- Opens and shuts the grain outlet of a drone's fertiliser spreader.
- Datum: the spreader's axis on the underside of the fixed plate above; angles from x, y toward the servo.
- That plate has four ports, each 21° wide between radii 42 and 75 mm, centred at -12°, 36°, 168° and 216°.
- Below, open chutes lie within 48° of the x axis on both sides. Grain must not fall between them, where gears run.
- Room: 1.8 mm high, 80 mm in radius, open toward the servo. A fixed 14 mm bush stands on the axis.
- Servo at x 12, y 131: crank of 35 mm with a 4 mm pin. It swings 80°, evenly about the line to the datum, and gives 1.1 N m at most. Shut, the pin stands at 73°.
- Grains of 0.5 to 5 mm, corrosive and abrasive.
- 2,000 a year.

The room allows only a thin turning plate. 304 stainless, 1.5 mm thick, stands urea and wear; in a room 1.8 mm high it leaves 0.3 mm of play, too little for a 0.5 mm grain. It is a flat profile, so laser cutting makes it without a tool.

The crank's 80° turn a slotted lever by 24°. That is the ports' 21° plus 3° of overlap, 2.2 mm at the inner radius. The gate's four ports match those above when open. Shut, they stand 24° back, between -46.5° and 22.5° and opposite, so they stay above the chutes and never over the gears.

The plate is 79 mm in radius and turns on the bush with a 14.3 mm hole. The lever's slot is 4.3 mm wide for the 4 mm pin. In mid-stroke the servo pushes with 1.1 / 0.035 = 31 N at 97 mm, 3 N m on the gate to shear off trapped grains.

The model, in CadQuery:

```python
"""Gate. Drawn shut, with z = 0 on its underside, 1.7 mm below the datum. The servo's crank pin runs in the slot of its lever."""

import math
import cadquery as cq

STIR_HUB = 12
GATE_T = 1.5
GATE_R = 79
GATE_SWING = 24
PORT_R, PORT_ANGLE, PORT_MIDDLES = (42, 75), 21, (-12, 36, 168, 216)  # open or shut, the gate's ports stay over the chutes
SERVO_AT = (12, 131)
CRANK = 35
CRANK_SWING = 80
CRANK_PIN = 4


def polar(r, degrees, about=(0, 0)):
    return about[0] + r * math.cos(math.radians(degrees)), about[1] + r * math.sin(math.radians(degrees))


def sector(r0, r1, a0, a1, z):
    """A piece of a ring, between two radii and two angles."""
    middle = (a0 + a1) / 2
    return (
        cq.Workplane("XY", origin=(0, 0, z))
        .moveTo(*polar(r0, a0))
        .threePointArc(polar(r0, middle), polar(r0, a1))
        .lineTo(*polar(r1, a1))
        .threePointArc(polar(r1, middle), polar(r1, a0))
        .close()
    )


GATE_LINE = math.degrees(math.atan2(SERVO_AT[1], SERVO_AT[0]))
CRANK_ANGLE = GATE_LINE + 180 + CRANK_SWING / 2  # gate shut
CRANK_AT = polar(CRANK, CRANK_ANGLE, SERVO_AT)
LEVER_ANGLE = math.degrees(math.atan2(CRANK_AT[1], CRANK_AT[0]))


def grain_ports(body, turn, t):
    for middle in PORT_MIDDLES:
        port = sector(*PORT_R, middle + turn - PORT_ANGLE / 2, middle + turn + PORT_ANGLE / 2, 0)
        body = body.cut(port.extrude(t).edges("|Z").fillet(2))
    return body


near, far = math.hypot(*SERVO_AT) - CRANK, math.hypot(*CRANK_AT)
# The lever is drawn along +x, then turned to its angle
gate = (
    cq.Workplane("XY")
    .circle(GATE_R)
    .extrude(GATE_T)
    .moveTo(far / 2, 0)
    .slot2D(far + 14, 14)
    .extrude(GATE_T)
    .moveTo((near + far) / 2, 0)
    .slot2D(far - near + 2 + CRANK_PIN + 0.3, CRANK_PIN + 0.3)
    .cutBlind(GATE_T)
    .moveTo(0, 0)
    .circle((STIR_HUB + 2.3) / 2)
    .cutBlind(GATE_T)
    .rotate((0, 0, 0), (0, 0, 1), LEVER_ANGLE)
)
gate = grain_ports(gate, -GATE_SWING, GATE_T)

result = gate
```
